One sliding piece must block all three handles of a breaker, on or off, and take a padlock with a 3 to 4 mm shackle. Measured from the handles' common axis and the middle of the 81 mm wide breaker, it rides on a rail 14.6 mm high, whose front is rounded to a 10.5 mm radius; a neck 13.2 mm high lies 6 to 7.1 mm in front of the axis. The rail stands in a groove of the housing, whose walls are 8.6 mm above and below the axis at the floor, 6 mm in front of it, and 9.2 mm above and 9.7 mm below at the housing's face, 8.3 mm in front. The handles are 12.4 mm wide at 27 mm centres and swing 32 degrees up and down from horizontal; the rail has a notch 8 mm long and 4.4 mm high centred 13.5 mm to the left, and a curved channel for the shackle 13.5 mm to the right. The piece may not stand out beyond the sides at either end of its travel, it goes on last from the front by hand, and 60,000 are needed a year.

The slide must go on over a finished rail, so it is moulded in unfilled PA6 V0, which can flex. Three pairs of hooks snap behind the rail. They stand 13.4 mm apart. The groove leaves only 1.3 mm beside the rail at its floor, so hook and side wall together are 1.2 mm thick at the back. To pass the rail's edge they need room out to 7.3 + 1.2 = 8.5 mm from the axis, and the groove's walls stand at 8.6 mm. Hooks 12.4 mm apart, which could pinch the 13.2 mm neck, on walls 17 mm wide outside would be 2.3 mm thick with their wall, 1 mm too much. So the channel pinches the rail instead: it is 14.2 mm wide on the 14.6 mm rail, and the slide stays where it is put. This spreads each wall by 0.2 mm and leaves 0.4 mm of hook behind the rail; how hard a pull on the padlock that stands is to be tried on the first mouldings. Toward the front the walls widen with the groove. Beside the handles they are 0.4 mm thick at the back and 1 mm from 2 mm further forward.

A travel of 4 mm is enough. Locked, each tab covers 3.7 mm of its handle's width; moved to the right, it clears the handle by 0.3 mm. A lug 4 mm wide in the 8 mm notch sets this travel, and a length of 77 mm keeps the slide within 81 mm at both ends.

The padlock eye is raised and has two openings 4.2 mm wide, with a bar between them. They line up with the rail's channel only in the locked position, so the shackle itself stops the slide from moving back.

CAD program (CadQuery, mm):

```python
"""Locking slide."""

import cadquery as cq

POLE = 27
PLAY = 0.1
POLES = (-POLE, 0, POLE)
HALF = POLE / 2
TOGGLE = (-20, 67.3)
TOGGLE_W = 12.4
HUMP, GROOVE, RAIL, NOTCH_X, LOCK_TRAVEL = 10.5, -26, 7.3, 9.5, 4
HOOKS, HOOK_GRIP = [(-13.8, -12.2), (HALF - 2, HALF + 2), (3 * HALF - LOCK_TRAVEL - 2.5, 3 * HALF - LOCK_TRAVEL)], RAIL - 0.6


def side(x=0):
    return cq.Workplane("YZ", origin=(x, 0, 0))


def front(y):
    return cq.Workplane("XZ", origin=(0, y, 0))


def span(plane, u0, v0, u1, v1):
    """A rectangle between two corners."""
    return plane.moveTo((u0 + u1) / 2, (v0 + v1) / 2).rect(u1 - u0, v1 - v0)


floor, skirt, left, right = GROOVE - TOGGLE[0] - PLAY, RAIL + 0.2, -3 * HALF, 3 * HALF - LOCK_TRAVEL
reach = TOGGLE_W / 2 + 0.3
length = right - left

slide = (
    side(left).circle(HUMP + 1.5).extrude(length)
    .intersect(span(side(left), -13, -8.5, floor, 8.5).extrude(length))
)

# raised eye for a padlock
eye = (
    side(HALF).center(-2.6, 0).circle(10.3).extrude(3.3, both=True)
    .intersect(span(side(HALF), -14, -8.5, floor, 8.5).extrude(3.3, both=True))
)
slide = slide.union(eye)

# channel, narrower than the rail, so that its walls pinch it
pinch = RAIL - 0.2
channel = (
    side(left).circle(HUMP + 0.2).extrude(length)
    .intersect(span(side(left), -13, -pinch, 0, pinch).extrude(length))
)
slide = slide.cut(channel)

for x in POLES:
    window = span(front(0), x - reach - LOCK_TRAVEL, -skirt, x + reach, skirt).extrude(14)
    # tab in the toggle's path
    tab = (
        front(0).center(x + reach, 0).rect(2 * LOCK_TRAVEL, 8.6).extrude(14)
        .edges("|Y").fillet(0.8)
    )
    slide = slide.cut(window.cut(tab))

slots = span(front(0), -13.9, 4.5, -12.1, skirt).extrude(14).mirror("XY", union=True)
eye_slots = (
    front(0)
    .moveTo(HALF - 2.1, skirt)
    .lineTo(HALF - 2.1, 3.2)
    .threePointArc((HALF, 3.2 - 2.1), (HALF + 2.1, 3.2))
    .lineTo(HALF + 2.1, skirt)
    .close()
    .extrude(14)
    .mirror("XY", union=True)
)
slit = span(front(0), -HALF, -0.8, -12, 0.8).extrude(14)
slide = slide.cut(slots).cut(eye_slots).cut(slit)

# flats that let the frame pass over the toggles
for x in POLES:
    slide = slide.cut(span(front(-8.2), x - reach - LOCK_TRAVEL, -9, x + reach, -7).extrude(2))

# hooks that snap behind the rail
for x0, x1 in HOOKS:
    hook = span(front(floor), x0, HOOK_GRIP, x1, 8).extrude(0.9)
    slide = slide.union(hook.mirror("XY", union=True))

# slope of the side walls, from 7.9 at the back to 8.5, so that the hooks can spread in the groove
slope = side(left).polyline([(floor + 1, 7.6), (floor - 3, 8.8), (floor + 1, 8.8)]).close().extrude(length)
slide = slide.cut(slope.mirror("XY", union=True))

# stop lug
lug = span(front(-HUMP - 0.5), NOTCH_X - POLE, -1.6, -NOTCH_X - LOCK_TRAVEL, 1.6).extrude(-2.5)
slide = slide.union(lug)

result = slide
```
